A short cross shaft in a robot's wrist carries a bevel gear at one end and a belt pulley at the other. We want to build it complete on the bench and then drop it into the wrist. Please design the housing for it.

Zero is the seat in the aluminium wrist, positive outward. There the wrist has a 57 mm pocket, three M3 threads on a 48.6 mm circle, and below them a 38 mm bore, 13 mm deep, that opens into the gear room. The bevel gear, up to 37.4 mm across, goes in through that bore first. The shaft runs in two 608 bearings (8 × 22 × 7), at −20 to −13 and −3 to +4 mm, with a sleeve 12 mm across between their inner rings. The pulley's rim turns at +4.5 mm.

The outer bearing carries about 220 N at up to 2,400 rpm, in grease. Each robot has two, which makes 300 a year.

Both bearings must line up, and the group must go into a 38 mm bore with its bevel gear first. A flanged sleeve does this. I turn it from 6061-T6 bar, the metal of the wrist, so that the fit stays the same as it warms.

The body is 37.96 mm across and slides into the bore. It is 20 mm long below the seat, so it stands 7 mm into the gear room and brings the inner bearing close to the bevel gear.

A 22 mm seat, 7 mm deep, is bored from each end with a light press for the outer rings. Between them the bore narrows to 19 mm. That leaves two shoulders for the bearings and clears the 12 mm sleeve.

The flange is 4 mm thick and 56.6 mm across. It ends level with the outer bearing, 0.5 mm from the pulley's rim, and its three M3 screws are countersunk.

The part in CadQuery (millimetres):

```python
"""Cartridge. z points outward, and the seat in the wrist, the brief's zero, is at z = 47."""

import cadquery as cq

CLEARANCE = {3: 3.4, 4: 4.5, 5: 5.5, 6: 6.6, 8: 9, 10: 11, 16: 18}
BEARINGS = {"688": (8, 16, 5), "608": (8, 22, 7), "6801": (12, 21, 5), "6802": (15, 24, 5), "6002": (15, 32, 9), "6803": (17, 26, 5), "6805": (25, 37, 7), "6812": (60, 78, 10)}
FIT = 0.02
PRESS = 0.005
SEATS = {name: (outside - 2 * PRESS, width) for name, (_, outside, width) in BEARINGS.items()}
LEAD = 0.5  # lead-in chamfer

CARTRIDGE_R = 19
CARTRIDGE_Y = (27, 51)
CARTRIDGE_FLANGE = (28.5, 4)
CARTRIDGE_SCREWS = (3, 24.3, 60)  # count, radius, first angle

(start, end), (flange, t), r = CARTRIDGE_Y, CARTRIDGE_FLANGE, CARTRIDGE_R - FIT
seat, width = SEATS["608"]
count, screw_r, first = CARTRIDGE_SCREWS

# Barrel and flange
part = (
    cq.Workplane("XY", origin=(0, 0, start))
    .circle(r)
    .extrude(end - t - start)
    .faces("<Z")
    .edges()
    .chamfer(LEAD)
    .faces(">Z")
    .workplane()
    .circle(flange - 0.2)
    .extrude(t)
)

# A bearing seat at each end, with a shoulder between them
part = (
    part.faces(">Z")
    .workplane()
    .cboreHole(seat - 3, seat, width)
    .faces("<Z")
    .workplane()
    .hole(seat, width)
)
part = part.faces("<Z or >Z").edges(cq.selectors.RadiusNthSelector(0)).chamfer(LEAD)

# Countersunk screws through the flange
result = (
    part.faces(">Z")
    .workplane(origin=(0, 0, end))
    .polarArray(screw_r, first, 360, count)
    .cskHole(CLEARANCE[3], 2 * 1.12 * 3, 90)
)
```
